Datum: centre of the battery opening, on the underside of the chassis plate; x across, y lengthwise, z up.
- Carries the battery of a restaurant delivery robot under its chassis, and comes down with it for service.
- Battery: 130 x 250 x 82 mm, 4.4 kg, standing through a 132 x 252 mm opening. Its underside is at z -48.3, on two foam pads 116 x 38 mm at y ±75, squeezed to 3.7 mm.
- Chassis: M5 threads at x ±81, y ±50 and ±100. Two other M5 screws poke 1 mm out of the plate at x ±81, y 0.
- Load: 5 g over door strips, about 220 N downward.
- Room: motor cables hang at x ±93; nothing below z -57, for floor clearance.
- Floors are mopped wet.
- 3,000 a year.

The pads put the floor's upper face at z -52, so this is a shallow tray hung from the plate. I cut it from 2 mm mild steel, fold it, tumble it and powder coat it against mop water.

Inside it measures 132 x 252 mm, 1 mm of play all round. The long walls rise to the plate and fold outward into rims, which end at x ±90, short of the cables. Eight 5.5 mm holes take the M5 screws, and two 7 mm holes clear the screw tips.

The end walls only have to stop the battery sliding, so they end 38 mm above the floor. The corners stay open: nothing to join, and water runs out.

At 220 N the floor spans 134 mm between the long walls. Counting only the 76 mm of width under the pads, which load the middle 116 mm of that span, I get 220 x (2 x 134 - 116) / 8 / 51 mm³ = 82 MPa, well under the steel's 235. The underside ends at z -54.

The part in CadQuery (millimetres):

```python
"""Battery well. Here z = 0 is the ground; the brief's datum, the underside of the chassis plate, is at z = 84."""

import cadquery as cq

HEM_Z = 30
CHASSIS_Z = 84
BATTERY, WELL_T, WELL_SCREW_X = (130, 250, 82), 2, 81
WELL_SCREWS = [(s * WELL_SCREW_X, y) for s in (1, -1) for y in (-100, -50, 50, 100)]
STRAP_SCREWS = [(s * WELL_SCREW_X, 0) for s in (1, -1)]

x, y, low = (BATTERY[0] + WELL_T) / 2 + 1, (BATTERY[1] + WELL_T) / 2 + 1, HEM_Z + WELL_T / 2
high, rim = CHASSIS_Z - WELL_T / 2, WELL_SCREW_X + 9

# Sheet bends have an inside radius of WELL_T, so their middle line has this radius
bend = 1.5 * WELL_T
inner, outer = WELL_T, 2 * WELL_T

# Floor, long sides and screw flanges
trough = (
    cq.Workplane("XZ")
    .moveTo(0, HEM_Z)
    .hLineTo(x - bend)
    .tangentArcPoint((outer, outer))
    .vLineTo(high - bend)
    .tangentArcPoint((inner, inner))
    .hLineTo(rim)
    .vLineTo(CHASSIS_Z)
    .hLineTo(x + bend)
    .tangentArcPoint((-outer, -outer))
    .vLineTo(low + bend)
    .tangentArcPoint((-inner, -inner))
    .hLineTo(0)
    .mirrorY()
    .extrude(y - 8, both=True)
)

# Floor and end walls
ends = (
    cq.Workplane("YZ")
    .moveTo(0, HEM_Z)
    .hLineTo(y - bend)
    .tangentArcPoint((outer, outer))
    .vLineTo(70)
    .hLine(-WELL_T)
    .vLineTo(low + bend)
    .tangentArcPoint((-inner, -inner))
    .hLineTo(0)
    .mirrorY()
    .extrude(x - 8, both=True)
)

well = (
    trough.union(ends)
    .copyWorkplane(cq.Workplane("XY", origin=(0, 0, CHASSIS_Z)))
    .pushPoints(WELL_SCREWS)
    .hole(5.5)
    .copyWorkplane(cq.Workplane("XY", origin=(0, 0, CHASSIS_Z)))
    .pushPoints(STRAP_SCREWS)
    .hole(7)
)

result = well
```
